Across the middle of a sheet lifter lies an arm that carries one suction cup at each end. A sleeve with a 52 mm square bore, 220 mm long, grips it at its centre, which is the datum. Two holders, 60 mm long and with the same bore, slide on it by hand; each hangs 817 N, 47 mm to one side. The holders' centres must be stopped at 265 mm, where the cup's stem still clears a control box, and at 345 mm, by M6 screws with 10 mm heads. Push-in caps with 12 mm plugs close the ends. It works indoors among oily sheets; 200 a year.

The 52 mm bores call for a 50 mm square tube, which leaves 1 mm of play a side. With the cup at 345 mm the arm overhangs its 110 mm half-sleeve by 235 mm, so it bends with 817 x 235 = 192 N m. A 2.5 mm wall in S355 takes that at 28 MPa, and the sideways offset adds about 3 MPa of shear.

A stop screw must stand half a holder and half a head beyond the holder's centre, 30 + 5 = 35 mm. That puts the outer stops at 380 mm, on top, and the inner ones at 230 mm, underneath. The wall is too thin to tap, so the four holes are 9 mm, for M6 rivet nuts.

At 800 mm long, the tube keeps 15.5 mm beyond the outer holes, enough for the caps' 12 mm plugs. It is sawn, drilled and zinc plated.

The part in CadQuery (millimetres):

```python
"""Middle arm. Its inner stops keep the front stem clear of the console."""

import cadquery as cq

RIVET_NUT_D = 9
SHORT_SLEEVE_L = 60
ARM, ARM_WALL, ARM_R, ARM_L = 50, 2.5, 5, 800
ARM_STOP_HEAD = 10
CUP_Y_MOST = 345
MIDDLE_CUP_Y_LEAST = 265
HOLDER_REACH = (SHORT_SLEEVE_L + ARM_STOP_HEAD) / 2


def arm_holes(least):
    """For the rivet nuts of the holders' stop screws: outer ones on top, inner ones underneath."""
    outer = (
        cq.Workplane("XY", origin=(0, 0, ARM / 2))
        .pushPoints([(0, s * (CUP_Y_MOST + HOLDER_REACH)) for s in (-1, 1)])
        .circle(RIVET_NUT_D / 2)
        .extrude(-2 * ARM_WALL)
    )
    inner = (
        cq.Workplane("XY", origin=(0, 0, -ARM / 2))
        .pushPoints([(0, s * (least - HOLDER_REACH)) for s in (-1, 1)])
        .circle(RIVET_NUT_D / 2)
        .extrude(2 * ARM_WALL)
    )
    return outer.union(inner)


def square_tube(size, wall, radius, length):
    bore = size - 2 * wall
    inside = cq.Workplane("XY").box(bore, length, bore).edges("|Y").fillet(radius - wall)
    return cq.Workplane("XY").box(size, length, size).edges("|Y").fillet(radius).cut(inside)


least = MIDDLE_CUP_Y_LEAST

arm = square_tube(ARM, ARM_WALL, ARM_R, ARM_L).cut(arm_holes(least))

result = arm
```
